- Fixes an ultrasonic module of 8.5 g behind a robot's ABS wall, 1.2 mm thick. There is one in front and one at the back, so two a year.
- Datum: midpoint between the module's two cans.
- Cans: 16 mm in diameter, 12 mm high from the board, 26 mm apart. They should stand 5 mm proud of the wall.
- Board: 45 x 20 mm, 1.6 mm thick, with screw holes of 2 mm at (20.5, 8.25) and (-20.5, -8.25). A crystal 10 x 4 mm and 3.5 mm high stands between the cans at y 6.5. Four header pins in a row at y -7.5 point into the robot; their soldered ends stand about 1.5 mm out of the board on the cans' side.
- Wall: can holes of 16.6 mm, each with a notch 5 mm high on its outer side, reaching x ±23.3.
- In front, a rail lies 11.5 mm below the datum, with prongs 48.3 mm apart.
- Used indoors; poked by fingers now and then.

The thickness follows from the cans: 12 - 5 - 1.2 = 5.8 mm between board and wall. That makes a plain block, 48 x 23 mm, printed in ABS so that it bonds to the wall.

Two lugs, 1.2 mm high, fill the wall's notches and line up the can holes before the glue sets. The holes are 16.6 mm, as in the wall, and leave 2.7 mm of plastic at the ends and 3.2 mm above and below.

The middle is open between the cans, with a recess above for the crystal and a second below for the soldered ends of the header pins. Without the second, the opening would stop at y -6.5 and the block would lie on the soldered ends at y -7.5: the board would stand about 1.5 mm off and the cans come only 3.5 mm proud. It goes right through, 13 x 6 mm at y -6.5, and leaves 2 mm of plastic below it. Two 1.3 mm pilot holes take 1.7 x 6.5 mm tapping screws. After the board they enter 4.9 mm, so their points stop 0.9 mm short of the wall. The module can be changed without touching the glued joint.

CAD program (build123d, mm):

```python
"""Sonar holder. Two lugs locate it in the panel's notches."""

from build123d import *

SIDES = (1, -1)  # the +x end, the -x end
SMALL_PILOT = 1.3
WALL = 1.2
JOINT_PLAY = 0.3
CAN_D = 16
CAN_PITCH = 26
CAN_H = 12
CAN_PROUD = 5
SONAR_BOARD = (45, 20)
SONAR_SCREWS = [(s * 20.5, s * 8.25) for s in SIDES]
HOLDER_W, HOLDER_H, HOLDER_T = SONAR_BOARD[0] + 3, SONAR_BOARD[1] + 3, CAN_H - CAN_PROUD - WALL
CAN_HOLE, CAN_NOTCH = CAN_D + 0.6, (2, 5)  # the holder's lugs fill a notch beside each can

with BuildPart() as holder:
    with BuildSketch():
        RectangleRounded(HOLDER_W, HOLDER_H, 2)
        Rectangle(CAN_PITCH - 8, 13, mode=Mode.SUBTRACT)
        with Locations((0, 6.5), (0, -6.5)):  # room for the crystal, and for the header pins' soldered ends
            RectangleRounded(13, 6, 2, mode=Mode.SUBTRACT)
        with Locations(*SONAR_SCREWS):
            Circle(SMALL_PILOT / 2, mode=Mode.SUBTRACT)
    extrude(amount=-HOLDER_T)
    with BuildSketch():
        with GridLocations(CAN_PITCH + CAN_HOLE, 1, 2, 1):
            RectangleRounded(2 * CAN_NOTCH[0] - JOINT_PLAY, CAN_NOTCH[1] - JOINT_PLAY, 0.6)
    extrude(amount=WALL)
    chamfer(holder.edges().group_by(Axis.Z)[-1], 0.3)
    with GridLocations(CAN_PITCH, 1, 2, 1):
        Hole(CAN_HOLE / 2)

result = holder.part
```
